This is the top plate of a petrol-electric drone's centre frame, 40 a year, with x and y from its centre. It bolts onto four arm roots on the diagonals (M5 at radii 204 and 250 mm, 19 mm to each side), each loading it with 1.05 kN in its plane, inside covers whose wall stands at 238 mm and which screw on at (±226, ±45) and (±60, ±226); an engine with cylinders 70 mm wide rises through it on soft mounts to y = ±193, with plug spanners beyond. It carries two 1.1 kg batteries, 64 × 168 mm, at x = ±136 (clamps at y = ±98), a tray at (±86, ±116), boxes on M4 at (−202, ±33), (198, ±37), (60, 142 and 202), (−60, −147 and −197), two coolant tanks at ±(−64, 186) with M4 26 mm either side along y and a hose below, and 24 mm cable and hose bundles at (196, ±66), (±101, ±202), (±126, ±126).

The load lies in the plane, so a flat sheet does the work. I take 2 mm 6061-T6: 1.05 kN over four M5 screws is about 260 N each, or 26 MPa on the edge of a hole. Laser cutting makes the outline and the openings in one pass and needs no tool; only the holes for clinch nuts are drilled, in a jig.

The outline is a 472 mm square with 171 mm corners, which leaves 2.4 mm to the covers. A slot 84 mm wide gives each cylinder 7 mm to move on its mounts. It runs on to y = ±216 for the plug spanner and leaves a 20 mm strip at the rim. A wider opening of 150 × 252 mm lies over the engine's middle.

The windows under the batteries are 48 × 148 mm, so each pack still rests on 8 mm along its sides and 10 mm at its ends. Two millimetres is too thin for good M4 threads, so the boxes and clamps screw into clinch nuts in 5.4 mm holes. Bundles pass 30 mm holes, which take standard grommets.

The model, in FreeCAD:

```python
"""Upper deck."""

import math

import FreeCAD as App
import Part
from FreeCAD import Vector

ARM_ANGLES = (-45, 45, 135, 225)
CLEAR = {3: 3.4, 4: 4.5, 5: 5.5, 6: 6.6}
CLINCH = {4: (5.4, 7.9), 5: (6.4, 8.7)}  # self-clinching nuts carry the threads in sheet: hole and body
PLAN_FLAT = 65  # the body's plan is a square with round corners, whose centres lie at this x and y
DECK_T = 2
DECK_HALF = 236
CYLINDER_WAY, SPANNER_WAY = (84, 404), 432  # opening in both decks; in the upper one it runs on over the spark plugs
GEAR_WAY = (150, 252)
HARNESS_R = 178
HARNESS_D = 30
RISERS = [(196, y) for y in (-66, 66)]  # cable holes through both decks, on the side away from the exhaust
HOSE_WAYS = [(x, y) for x in (-101, 101) for y in (-202, 202)]
UPPER_WINDOWS = [(136, 0, 48, 148), (-136, 0, 48, 148), (-194, 72, 36, 52)]
WINDOW_CORNER = 10
SIDE_TABS = ([(226, y) for y in (-45, 45)], [(192, y) for y in (-50, 50)])  # under the upper deck; on the floor
POD_TABS = ([(226, y) for y in (-60, 60)], [(192, y) for y in (-130, 130)])
FOLD_R = 318
ROOT_ROWS = (-114, -68)
ROOT_SCREW_Y = 19
BATTERY = (64, 168, 54)
BATTERY_X = 136
CLAMP_SCREW_Y = BATTERY[1] / 2 + 14
TRAY_POSTS = [(x, y) for x in (-86, 86) for y in (-116, 116)]
UNITS = {"rectifier": ((84, 64, 34), [(124, y, 90) for y in (-62, 62)]), "water pump": ((40, 56, 42), [(26, 200, -90), (-26, -200, 90)]), "fuel pump": ((26, 52, 28), [(62, 0, 90)]),
         "ignition": ((84, 48, 26), [(158, 0, 90)]), "contactor": ((52, 36, 44), [(-202, 0, 90)]), "converter": ((60, 34, 20), [(198, 0, 90)]),
         "radio": ((46, 30, 16), [(60, 172, 90)]), "flight controller": ((84, 48, 24), [(0, -88, 0)]), "fuse box": ((40, 26, 20), [(-72, -68, 90)]),
         "backup regulator": ((36, 22, 12), [(-60, -172, 90)]), "header tank": ((38, 38, 46), [(-64, 186, 90), (64, -186, 270)])}
FILL_WAY = 14
UNIT_EAR = 7


def sin(degrees):
    return math.sin(math.radians(degrees))


def cos(degrees):
    return math.cos(math.radians(degrees))


def rounded(x, y, length, width, corner):
    """A plate as thick as the deck, centred at x and y, with round corners."""
    box = Part.makeBox(length, width, DECK_T, Vector(x - length / 2, y - width / 2, 0))
    return box.makeFillet(corner, [e for e in box.Edges if e.BoundBox.ZLength > DECK_T / 2])


def plan(half):
    """The body's outline, as thick as the deck."""
    return rounded(0, 0, 2 * half, 2 * half, half - PLAN_FLAT)


def turned(point, angle):
    return (point[0] * cos(angle) - point[1] * sin(angle), point[0] * sin(angle) + point[1] * cos(angle))


def ears(*kinds):
    """Where the screws of these bought boxes stand."""
    return [(x + u, y + v) for kind in kinds for x, y, heading in UNITS[kind][1] for side in (-1, 1) for u, v in [turned((side * (UNITS[kind][0][0] / 2 + UNIT_EAR), 0), heading)]]


ROOT_SCREWS = [turned((FOLD_R + x, y), a) for a in ARM_ANGLES for x in ROOT_ROWS for y in (-ROOT_SCREW_Y, ROOT_SCREW_Y)]
TAB_HOLES = [[turned(p, a) for tabs, angles in ((SIDE_TABS, (0, 180)), (POD_TABS, (-90, 90))) for a in angles for p in tabs[k]] for k in (0, 1)]
CLAMP_SCREWS = [(x, y) for x in (-BATTERY_X, BATTERY_X) for y in (-CLAMP_SCREW_Y, CLAMP_SCREW_Y)]
UPPER_EARS = ears("contactor", "converter", "radio", "backup regulator", "header tank")
UPPER_NUTS = UPPER_EARS + CLAMP_SCREWS
LOWER_WAYS = RISERS + HOSE_WAYS
UPPER_WAYS = LOWER_WAYS + [turned((HARNESS_R, 0), a) for a in ARM_ANGLES]


def windows(places, length, width, corner=WINDOW_CORNER):
    return [rounded(x, y, length, width, corner) for x, y in places]


def lighten(table):
    cutters = []
    for x, y, length, width in table:
        cutters += windows([(x, y), (x, -y)] if y else [(x, y)], length, width)
    return cutters


def holes(places, d):
    return [Part.makeCylinder(d / 2, DECK_T, Vector(x, y, 0)) for x, y in places]


deck = plan(DECK_HALF)
for cutter in windows([(0, 0)], CYLINDER_WAY[0], SPANNER_WAY) + windows([(0, 0)], *GEAR_WAY):
    deck = deck.cut(cutter)
deck = deck.cut(
    lighten(UPPER_WINDOWS)
    + holes(UPPER_WAYS, HARNESS_D)
    + holes(ROOT_SCREWS, CLEAR[5])
    + holes(TAB_HOLES[0] + TRAY_POSTS, CLEAR[4])
    + holes(UPPER_NUTS, CLINCH[4][0])
    + holes([(x, y) for x, y, heading in UNITS["header tank"][1]], FILL_WAY)
)

result = deck
Part.show(result)
```
